A folding quadcopter needs 400,000 front arms a year, each carrying one rotor and its drive. Measure from the rotor axis, x outward, z up from the arm's top.
- Vertical fold axis at x −65; fixed stops beside it end the swing. A fixed stub, 6.6 mm across, stands from z −9.5 to −7.4; a fixed ring of 8.6 mm bore starts at z −0.5. A 6 × 3 mm motor plug, its corners rounded to 1.2 mm, must pass up through the joint.
- Motor: 7 mm across, up to 16.8 mm long, along x at z −5.3, front face at x −9.2. It sheds 0.6 W.
- Rotor bush: 4 mm across, z −1.9 to 0.6. A 13.8 mm gear turns below it.
- A cover closes the underside at z −9.4, and at z −5.6 round the rotor. Its 1.4 mm screws stand at (−41, 0) and (0, ±9); the first also clamps a 1.6 mm leaf spring.
- Rotor guard: 1.6 mm pegs at (8.4, ±3.85). Two snap hooks, at x 9 to 11.1 and 1.2 to 2.1 mm either side of the middle, spread outward by 0.5 mm to catch under z −5.6. Its underside is at z −2.6 on the rotor axis and rises outward at 2°.
- Blades sweep above z 3.2.
- Lift: 0.6 N.

Motor, gear, shaft and spring all have to go in, so the arm is a channel open below. That also lets a two-plate mould form it in ABS, without slides.

Lift gives 0.6 N × 65 mm = 39 N mm at the fold axis. The side walls, 0.9 mm thick and 7.3 mm high, have a section modulus of 16 mm³ by themselves, so the stress is about 2.4 MPa. They are doubled near the hinge, where the arm meets its stops.

The knuckle has a 6.8 mm bore, which turns on the stub and passes the plug. Its hollow journal, 8.4 mm across, turns in the upper ring.

Two pairs of seats hug the upper half of the can, with an airway between them. Eight slots above it let in the rotor's wash. The bush presses into a bore 0.04 mm tight, and the guard's peg holes are tight by the same amount. The pod's rim stops at z 2.6, below the blades.

CAD program (CadQuery, mm):

```python
"""Front arm."""

from math import cos, radians, sin, tan
import cadquery as cq

WALL, THIN, RIB = 1.2, 1.0, 0.9
DRAFT = 1.0
TIGHT = 0.04
PILOT_D = 1.1
BOSS_D = 3.2
ARM_L = 65
ARM_W, ARM_TOP_W, ARM_CHAMFER, ARM_DEPTH, ARM_WALL = 8.9, 5.4, 2.1, 9.4, 0.9
FRONT_NECK_X, FRONT_NECK_DROP = -54.5, 0.6
VENT_X, VENT_PITCH, VENT_COUNT, VENT_Y, VENT_SIZE = -10, 3.8, 4, 1.7, (2.5, 1.0)
POD_R, POD_SPLIT, POD_RIM_R, POD_RIM_Z, POD_DECK_Z = 8.3, -5.6, 7.5, 2.6, 1.2
POD_HOLES, POD_HOLE_D, POD_HOLE_R = 6, 2, 4.7
POD_BOX = [(3, -5.6), (10.3, -5.6), (12.5, -3.6), (12.5, 3.6), (10.3, 5.6), (3, 5.6)]
LUG_Y, LUG_D, LUG_TOP = 9, 3.8, -1.2
COVER_SCREW_X = -41
LUG_PILOT_L = 3.8
NECK_CHEEK_X, NECK_CHEEK_Y = -52, 2.6  # the walls are doubled where the stops bear
KNUCKLE_R, KNUCKLE_BORE, KNUCKLE_ROOF = 5.2, 6.8, 1.3  # the roof in walls
FRONT_KNUCKLE_Z = -FRONT_NECK_DROP
JOURNAL_D = 8.4
JOURNAL_L = 1.7
LEAF_T = 1.6
LEAF_ROOT_X = -45.4
MOTOR_D = 7
MOTOR_L = 16
MOTOR_X, MOTOR_Z = -9.2, -5.3
SADDLE_XS = (-11.9, -23.8)
MOTOR_STOP_Z = MOTOR_Z + 1.6
AIRWAY_W = 3.6
MOTOR_ROOM_L = 16.8
SHAFT_D = 2
BUSH_D = 4
BUSH_L = 2.5
BUSH_BOSS_D = 6.4
UPPER_BUSH_Z = -1.9
GUARD_RISE = 2
GUARD_Z = -2.6
HOOK_X = (9, 11.1)
HOOK_SLOT_Y = (0.55, 2.1)
HOOK_PLAY = 0.02
GUARD_PEG = (8.4, 3.85)
GUARD_PEG_D = 1.6


def turned(profile):
    """A profile (radius, height) revolved about the z axis; a third number rounds its corner."""
    sketch = cq.Sketch().polygon([p[:2] for p in [*profile, profile[0]]])
    for x, z, radius in (p for p in profile if len(p) > 2):
        sketch = sketch.vertices(cq.selectors.NearestToPointSelector((x, z, 0))).fillet(radius).reset()
    return cq.Workplane("XZ").placeSketch(sketch).revolve(360, (0, 0, 0), (0, 1, 0))


def pins(places, d, z0, z1):
    """Round posts or holes, d across, from z0 up to z1."""
    return cq.Workplane("XY", origin=(0, 0, z0)).pushPoints(places).circle(d / 2).extrude(z1 - z0)


def slope(height, angle=DRAFT):
    return height * tan(radians(angle))


def inset(points, walls):
    """The inner points of a line, moved to its right by their walls."""
    ways = [(cq.Vector(*b) - cq.Vector(*a)).normalized() for a, b in zip(points, points[1:])]
    normals = [cq.Vector(w.y, -w.x) for w in ways]
    moved = [cq.Vector(*p) + (a + b) * (wall / (1 + a.dot(b))) for p, a, b, wall in zip(points[1:], normals, normals[1:], walls)]
    return [(p.x, p.y) for p in moved]


def neck_side(z):
    """Half the width of an arm at that height in its own frame."""
    return ARM_W / 2 + slope(-ARM_CHAMFER - z)


LUGS = [(0, LUG_Y), (0, -LUG_Y)]
GUARD_PEGS = [GUARD_PEG, (GUARD_PEG[0], -GUARD_PEG[1])]
MOTOR_STOP_XS = (MOTOR_X + RIB / 2, MOTOR_X - MOTOR_ROOM_L - RIB / 2)
LEAF_TOP = LEAF_T - ARM_DEPTH


def beam(x0, x1, wall=0):
    """The arm's channel from x0 to x1 or, with a wall, the room in it."""
    bottom = -ARM_DEPTH - wall
    line = [(0, 0), (ARM_TOP_W / 2, 0), (ARM_W / 2, -ARM_CHAMFER), (neck_side(bottom), bottom), (neck_side(bottom - 1), bottom - 1)]
    half = inset(line, [wall * 1.1, wall, wall])
    outline = half + [(-y, z) for y, z in reversed(half)]
    return cq.Workplane("YZ", origin=(x0, 0, 0)).polyline(outline).close().extrude(x1 - x0)


def pod_radius(z):
    return POD_R - slope(z - POD_SPLIT)


def neck_top(wall=0):
    """What is cut away above the neck, where the arm drops to its knuckle."""
    low, start = FRONT_KNUCKLE_Z - wall * KNUCKLE_ROOF, -ARM_L - 10
    side = [(start, low), (FRONT_NECK_X + wall, low), (FRONT_NECK_X + wall + 0.3, 1), (start, 1)]
    return cq.Workplane("XZ").polyline(side).close().extrude(30, both=True)


def flanking(x0, x1, y0, y1, depth, draft=0):
    """A block on each side of the arm's middle, from z = 0 down, where it narrows by the draft."""
    x, y = (x0 + x1) / 2, (y0 + y1) / 2
    return cq.Workplane("YX").pushPoints([(y, x), (-y, x)]).rect(y1 - y0, x1 - x0).extrude(depth, taper=draft)


shoulder, seat = FRONT_KNUCKLE_Z, UPPER_BUSH_Z + BUSH_L

# The room in the arm, open below
inner = pod_radius(-ARM_DEPTH - ARM_WALL) - ARM_WALL, pod_radius(-1.4) - ARM_WALL
room = beam(-ARM_L, -4, ARM_WALL).cut(neck_top(ARM_WALL)).union(
    turned([(0, -ARM_DEPTH - ARM_WALL), (inner[0], -ARM_DEPTH - ARM_WALL), (inner[1], -1.4),
            (POD_RIM_R - ARM_WALL * 1.2, POD_DECK_Z - ARM_WALL * 1.1), (0, POD_DECK_Z - ARM_WALL * 1.1)])
)
for x in SADDLE_XS:  # seats that hug the can's upper half, with an airway between them
    room = room.cut(flanking(x - WALL / 2, x + WALL / 2, AIRWAY_W / 2, 5, -MOTOR_Z))
room = room.union(cq.Workplane("YZ", origin=(MOTOR_X - MOTOR_L, 0, MOTOR_Z)).circle((MOTOR_D - TIGHT) / 2).extrude(MOTOR_L))
for x in MOTOR_STOP_XS:
    room = room.cut(flanking(x - RIB / 2, x + RIB / 2, AIRWAY_W / 2 + 0.4, 5, -MOTOR_STOP_Z))
room = room.cut(flanking(-ARM_L - 1, NECK_CHEEK_X, NECK_CHEEK_Y, 6, ARM_DEPTH + 1, DRAFT))
room = room.cut(pins([(0, 0)], BUSH_BOSS_D, UPPER_BUSH_Z, POD_DECK_Z))
screw_boss = turned([(0, LEAF_TOP), (BOSS_D / 2, LEAF_TOP), (BOSS_D / 2 + slope(-LEAF_TOP), 0), (0, 0)])
room = room.cut(screw_boss.translate((COVER_SCREW_X, 0, 0)))
grow = slope(-LEAF_TOP, 0.5)  # the rib over which the detent leaf bends
room = room.cut(
    cq.Workplane("YX", origin=(LEAF_ROOT_X + RIB / 2, 0, 0)).rect(4, RIB + 2 * grow).extrude(-LEAF_TOP, taper=0.5)
)

# the guard's seat, under the guard's underside, which rises toward its end
rise = radians(GUARD_RISE)
guard_plane = cq.Plane(origin=(0, 0, GUARD_Z), xDir=(cos(rise), 0, sin(rise)), normal=(-sin(rise), 0, cos(rise)))
box = (
    cq.Workplane("XY", origin=(0, 0, POD_SPLIT))
    .polyline(POD_BOX).close()
    .extrude(-POD_SPLIT, taper=DRAFT)
    .cut(cq.Workplane(guard_plane).rect(60, 60).extrude(20))
)

# The arm and its knuckle
body = beam(-ARM_L, -4).cut(neck_top())
knuckle = turned([(0, -ARM_DEPTH), (KNUCKLE_R, -ARM_DEPTH), (KNUCKLE_R - slope(shoulder + ARM_DEPTH, 0.5), shoulder), (0, shoulder)])
body = body.union(knuckle.translate((-ARM_L, 0, 0)))

# The room that the cover's cup takes under the pod
r = pod_radius(-ARM_DEPTH) + 0.05
body = body.cut(turned([(0, -ARM_DEPTH), (r, -ARM_DEPTH), (r - slope(POD_SPLIT + ARM_DEPTH), POD_SPLIT), (0, POD_SPLIT)]))

# The pod
body = body.union(
    turned([(0, POD_SPLIT), (POD_R, POD_SPLIT), (pod_radius(-1), -1, 1.5), (POD_RIM_R, 0.3), (POD_RIM_R, POD_RIM_Z, 0.3), (POD_RIM_R - THIN, POD_RIM_Z),
            (POD_RIM_R - THIN, POD_DECK_Z),
            (BUSH_BOSS_D / 2, POD_DECK_Z), (BUSH_BOSS_D / 2 - 0.3, seat + THIN), (0, seat + THIN)])
)
body = body.union(box)
lug = turned([(0, POD_SPLIT), (LUG_D / 2, POD_SPLIT), (LUG_D / 2 - slope(LUG_TOP - POD_SPLIT), LUG_TOP + 0.6, 1.4), (0, LUG_TOP + 0.6)])
for x, y in LUGS:
    body = body.union(lug.translate((x, y, 0)))

# The journal
body = body.union(
    cq.Workplane("XY", origin=(-ARM_L, 0, shoulder)).circle(JOURNAL_D / 2).extrude(JOURNAL_L).faces(">Z").edges().chamfer(0.3)
)

# The knuckle's bore takes the stub from below, and lets the motor's plug through
r = KNUCKLE_BORE / 2
bore = turned([(0, -ARM_DEPTH), (r + 0.3, -ARM_DEPTH), (r, 0.3 - ARM_DEPTH), (r - slope(ARM_DEPTH + 3, 0.5), 3), (0, 3)])
body = body.cut(bore.translate((-ARM_L, 0, 0)))
body = body.cut(room)

# The slots over the motor, through which the rotor's wash cools it
body = body.cut(
    cq.Workplane("XY", origin=(VENT_X - VENT_PITCH * (VENT_COUNT - 1) / 2, 0, MOTOR_STOP_Z))
    .rarray(VENT_PITCH, 2 * VENT_Y, VENT_COUNT, 2)
    .slot2D(*VENT_SIZE)
    .extrude(0.1 - MOTOR_STOP_Z)
)
body = body.cut(
    cq.Workplane("XY", origin=(0, 0, -1))
    .polarArray(POD_HOLE_R, 30, 360, POD_HOLES)
    .circle(POD_HOLE_D / 2)
    .extrude(POD_RIM_Z + 1)
)

# holes
body = body.cut(
    turned([(0, UPPER_BUSH_Z), (BUSH_D / 2 + 0.3, UPPER_BUSH_Z), (BUSH_D / 2 - TIGHT / 2, UPPER_BUSH_Z + 0.3), (BUSH_D / 2 - TIGHT / 2, seat),
            (SHAFT_D / 2 + 0.5, seat), (SHAFT_D / 2 + 0.5, 3), (0, 3)])
)
body = body.cut(pins(LUGS, PILOT_D, POD_SPLIT, POD_SPLIT + LUG_PILOT_L))
body = body.cut(pins([(COVER_SCREW_X, 0)], PILOT_D, LEAF_TOP, LEAF_TOP + 4))
body = body.cut(pins(GUARD_PEGS, GUARD_PEG_D - TIGHT, POD_SPLIT, GUARD_Z + THIN))
grow = slope(-POD_SPLIT, 0.5)  # slots for the guard's hooks
body = body.cut(
    flanking(HOOK_X[0] - HOOK_PLAY - grow, HOOK_X[1] + HOOK_PLAY + grow, HOOK_SLOT_Y[0] - grow, HOOK_SLOT_Y[1] + grow, -POD_SPLIT, 0.5)
)

result = body
```
